- Holds the spline nut that guides a press ram, and locates the unit in its crown plate. Positions run rearward from the plate's face.
- Crown plate: 50 H7 bore, entered by 12 mm.
- Flange: 0 to 10, bore 50 H7. Body: from 10, bore 50 H7, with a front recess of 54.2 x 3.96 mm.
- Spline nut: 44.98 x 80 mm, from −10.5; its wiper lip stands 1 mm further forward. Retaining compound holds the nut and takes up the play of its seat and key. Below it, centred at 29.5, a 4 x 4 x 20 key reaches a radius of 24.5. Grease comes from above at 29.5.
- A 3.96 mm dog enters from the right at 50, to a radius of 23.5.
- Urethane stop ring, 48 mm outside and 36 inside, at 73: a jam drives it forward with 5,280 N.
- Ram: 32 mm, 4.7 N m at a jam, at most 0.2° of twist.
- 300 a year, in dust and oil.

The ram must run true to the crown plate, so one piece carries pilot, body seat and nut seat, all ground in one holding. It is turned from C45 tube, then slotted.

- **Outside:** 50 g6, for the H7 bores of plate, flange and body.
- **Collar, 54 x 4 mm:** it stands 0.04 mm out of the body's recess, so the flange clamps it. It alone sets the axial place.
- **Nut seat, 45.02 mm:** this leaves a wall of 2.5 mm. At the grinding relief behind the collar a jam gives 5,280 / 333 mm² = 16 MPa.
- **Rear lip:** 3.5 mm thick with a 36 mm bore, it backs the nut, carries the stop ring and clears the ram by 2 mm.
- **Key slot:** cut right through the wall, so the key goes in from outside once the nut is home.
- **Dog slot:** 6 mm long for a 4 mm dog, it turns the 3 mm grease hole to the nipple without fighting the collar.

The model, in CadQuery:

```python
"""Guide sleeve. The dog in its slot turns it to the grease nipple; the collar alone places it along the axis.

The solid's y = 0 is the sleeve's front end, 12 mm forward of the crown plate's face; y runs rearward and z up.
Names that end in _Y count from the plate's face instead.
"""

import cadquery as cq

SLIP = 0.02
RUNNING = 0.04
GLUED = 0.04
WHEEL_RELIEF, WHEEL_RELIEF_L = 0.5, 1.5  # run-out of a grinding wheel, on the diameter and along it
FLANGE_T = 10
BORE = 50
PILOT_L = 12
PILOT_EDGE = 0.7
SPLINE_D = 45
SPLINE_SUNK = 1.5
SLEEVE_L = 85
COLLAR_D = 54
COLLAR_T = 4
SPLINE_L = 80
SLEEVE_Y = -PILOT_L
SPLINE_Y = SLEEVE_Y + SPLINE_SUNK
NIPPLE_Y = SPLINE_Y + SPLINE_L / 2
GREASE_WAY = 3
SPLINE_KEY, SPLINE_KEY_L, SPLINE_KEY_R = 4, 20, 20.5  # DIN 6885 A
DOG_Y = 50
DOG_D = 4
DOG_SLOT = 6
SPLINE_SEAT = SPLINE_D - SLIP + GLUED
FRONT_STOP_BORE = 36

EDGE = 0.3
RELIEF_EDGE = 0.1  # on the low steps beside the wheel reliefs

collar, seat, floor = PILOT_L + FLANGE_T, BORE - SLIP, SPLINE_SUNK + SPLINE_L
collar_end = collar + COLLAR_T
seat_r, relief_r, collar_r = seat / 2, (BORE - WHEEL_RELIEF) / 2, COLLAR_D / 2
spline_r, spline_relief_r, stop_r = SPLINE_SEAT / 2, (SPLINE_D + WHEEL_RELIEF) / 2, FRONT_STOP_BORE / 2

outside = [
    (seat_r - PILOT_EDGE, 0),
    (seat_r, PILOT_EDGE),
    (seat_r, collar - WHEEL_RELIEF_L - RELIEF_EDGE),
    (seat_r - RELIEF_EDGE, collar - WHEEL_RELIEF_L),
    (relief_r, collar - WHEEL_RELIEF_L),
    (relief_r, collar),
    (collar_r - EDGE, collar),
    (collar_r, collar + EDGE),
    (collar_r, collar_end - EDGE),
    (collar_r - EDGE, collar_end),
    (relief_r, collar_end),
    (relief_r, collar_end + WHEEL_RELIEF_L),
    (seat_r - RELIEF_EDGE, collar_end + WHEEL_RELIEF_L),
    (seat_r, collar_end + WHEEL_RELIEF_L + RELIEF_EDGE),
    (seat_r, SLEEVE_L - EDGE),
    (seat_r - EDGE, SLEEVE_L),
]
inside = [
    (stop_r + EDGE, SLEEVE_L),
    (stop_r, SLEEVE_L - EDGE),
    (stop_r, floor + EDGE),
    (stop_r + EDGE, floor),
    (spline_relief_r, floor),
    (spline_relief_r, floor - WHEEL_RELIEF_L),
    (spline_r + RELIEF_EDGE, floor - WHEEL_RELIEF_L),
    (spline_r, floor - WHEEL_RELIEF_L - RELIEF_EDGE),
    (spline_r, EDGE),
    (spline_r + EDGE, 0),
]
sleeve = cq.Workplane("XY").polyline(outside + inside).close().revolve(360, (0, 0, 0), (0, 1, 0))

key_slot = (
    cq.Workplane("XY", origin=(0, NIPPLE_Y - SLEEVE_Y, -SPLINE_KEY_R))
    .slot2D(SPLINE_KEY_L, SPLINE_KEY, 90)
    .extrude(-2 * SPLINE_KEY)
)
dog_slot = (
    cq.Workplane("YZ", origin=(BORE / 2, DOG_Y - SLEEVE_Y, 0))
    .slot2D(DOG_SLOT, DOG_D + RUNNING)
    .extrude(SPLINE_D - BORE)
)
grease_way = (
    cq.Workplane("XY", origin=(0, NIPPLE_Y - SLEEVE_Y, BORE / 2))
    .circle(GREASE_WAY / 2)
    .extrude(-((BORE - SPLINE_D) / 2 + 1))
)

result = sleeve.cut(key_slot).cut(dog_slot).cut(grease_way)
```
